Between the left end support of a syringe pump's drive and the block that holds the syringe there is a gap of 13 mm, which this piece fills so that two M3 tie screws can clamp all three together against a plunger load of up to 200 N that tries to part them. From the lead screw's axis (y back, z up) the ties pass at (13, 6.5) and (16.5, -2) and a sliding 4.95 mm stop rod at (-21, -4.5), while 5.95 mm guide rods end at the support's face at y ±21, z 5.5; out of that face stand a 19 mm bearing by 2 mm, which must not back out, and a turning lock nut, 11.6 mm across corners, with the screw's end 11 mm out. Below lie a base tongue 48 mm wide, top at z -16, and a deck at z -21; stay under z 12 and within y ±27.5, expect drips and ethanol, and plan for 500 a year.

A solid block of 6061 gives the tie screws something stiff to clamp against, so the plunger's load stays in a short, closed joint. It is milled and anodised black.

A recess in the right face, 19.5 mm across and 2.1 mm deep, takes the bearing's 2 mm with 0.1 mm to spare. The bearing cannot back out, yet the block seats on the support and not on the bearing. Behind it a 13 mm bore runs right through and clears the turning nut by 0.7 mm.

The ties have 3.8 mm holes and the stop rod a free 6.5 mm one. At 52 mm the block covers the ends of both guide rods and keeps 1.75 mm of wall outside the stop rod's hole.

Underneath, a 48.6 mm channel straddles the tongue. Its two skirts reach to 0.2 mm above the deck, so drips run down past the joint with the base.

The model, in CadQuery:

```python
"""Spacer block."""

import cadquery as cq

M3_LOOSE = 3.8
AXIS_RISE = 21
BASE_T = 5
BASE_TOP = BASE_T - AXIS_RISE
LEFT_X = -41
TONGUE = 24
STOP_AT = (-21, -4.5)
STOP_CLEAR = 6.5
TIES = [(13, 6.5), (16.5, -2)]
THRUST_D = 19
THRUST_W = 6
THRUST_SEAT = 4
THRUST_PLAY = 0.1
THRUST_END = THRUST_SEAT - THRUST_W
LOCK_ROOM = 13
BLOCK_X = -54
SKIRT, CHANNEL = 0.2 - AXIS_RISE, 2 * TONGUE + 0.6
SPACER_HALF, SPACER_TOP, SPACER_L = 26, 11, LEFT_X - BLOCK_X


def saddle(half, top):
    """A section that stands astride the base's tongue."""
    return (
        cq.Workplane("YZ")
        .polyline([
            (-half, SKIRT),
            (-CHANNEL / 2, SKIRT),
            (-CHANNEL / 2, BASE_TOP),
            (CHANNEL / 2, BASE_TOP),
            (CHANNEL / 2, SKIRT),
            (half, SKIRT),
            (half, top),
            (-half, top),
        ])
        .close()
    )


outline = saddle(SPACER_HALF, SPACER_TOP)
spacer = (
    outline.extrude(SPACER_L)
    .faces(">X").workplane(origin=(0, 0, 0))
    .pushPoints([(0, 0)])
    .cboreHole(LOCK_ROOM, THRUST_D + 0.5, THRUST_PLAY - THRUST_END)
    .pushPoints([STOP_AT])
    .hole(STOP_CLEAR)
    .pushPoints(TIES)
    .hole(M3_LOOSE)
)

result = spacer
```
